- The upper half of a clamp that hangs a laser rangefinder under a drone's arm.
- Arm: 15 x 15 mm anodised aluminium tube. It carries leads inside and may not be drilled here. 53 mm of its length is free.
- Datum: the centre of the arm's top face.
- Four vertical M3 bolts at ±13.7 mm along and across the arm pull this half towards a lower one.
- The lower half reaches 1.5 mm up the arm's sides from its underside.
- Load: a 20 g rangefinder, tripled in a hard landing. It must not tilt or creep along the arm.
- One a year, 10 to 35 °C.

With no holes allowed in the arm, grip has to come from squeezing it top to bottom. This half is a channel turned over the tube, printed in PETG, which is kind to the anodising.

It is 43 mm long, so it resists tilting, and 15.3 mm wide inside, which gives 0.15 mm of play at each side. The walls are 2 mm. The sides come down 12.5 mm and stop 1 mm short of the lower half, so the bolts close on the arm before the halves can meet.

Four ears, 3.5 mm thick, stand out from the sides with the bolt holes. They sit 2 mm below the arm's top, and the bolt heads clear the walls by 1.3 mm. It prints upside down on its flat top, with supports under the ears.

The part in build123d (millimetres):

```python
"""Clamp saddle."""

from build123d import *

DOWN = (Align.CENTER, Align.CENTER, Align.MAX)
M3_CLEAR = 3.4
ARM = 15
LIDAR_HOLES = 27.4
CLAMP_L, CLAMP_WALL, CLAMP_PLAY, CLAMP_EAR_D = 43, 2, 0.15, 7.5
CLAMP_SKIRT = 12.5
CLAMP_EAR_Z = (-5.5, -2)


def clamp_ears():
    """The four ears that the rangefinder and both halves of its clamp share."""
    with BuildSketch() as ears:
        with GridLocations(LIDAR_HOLES, 0, 2, 1):
            SlotCenterToCenter(LIDAR_HOLES, CLAMP_EAR_D, rotation=90)
        with GridLocations(LIDAR_HOLES, LIDAR_HOLES, 2, 2):
            Circle(M3_CLEAR / 2, mode=Mode.SUBTRACT)
    return ears.sketch


inside = ARM + 2 * CLAMP_PLAY
with BuildPart() as saddle:
    with Locations((0, 0, CLAMP_WALL)):
        Box(CLAMP_L, inside + 2 * CLAMP_WALL, CLAMP_SKIRT + CLAMP_WALL, align=DOWN)
    chamfer(saddle.faces().sort_by(Axis.Z)[-1].edges(), 0.5)
    extrude(Pos(0, 0, CLAMP_EAR_Z[0]) * clamp_ears(), amount=CLAMP_EAR_Z[1] - CLAMP_EAR_Z[0])
    Box(CLAMP_L, inside, CLAMP_SKIRT, align=DOWN, mode=Mode.SUBTRACT)

result = saddle.part
```
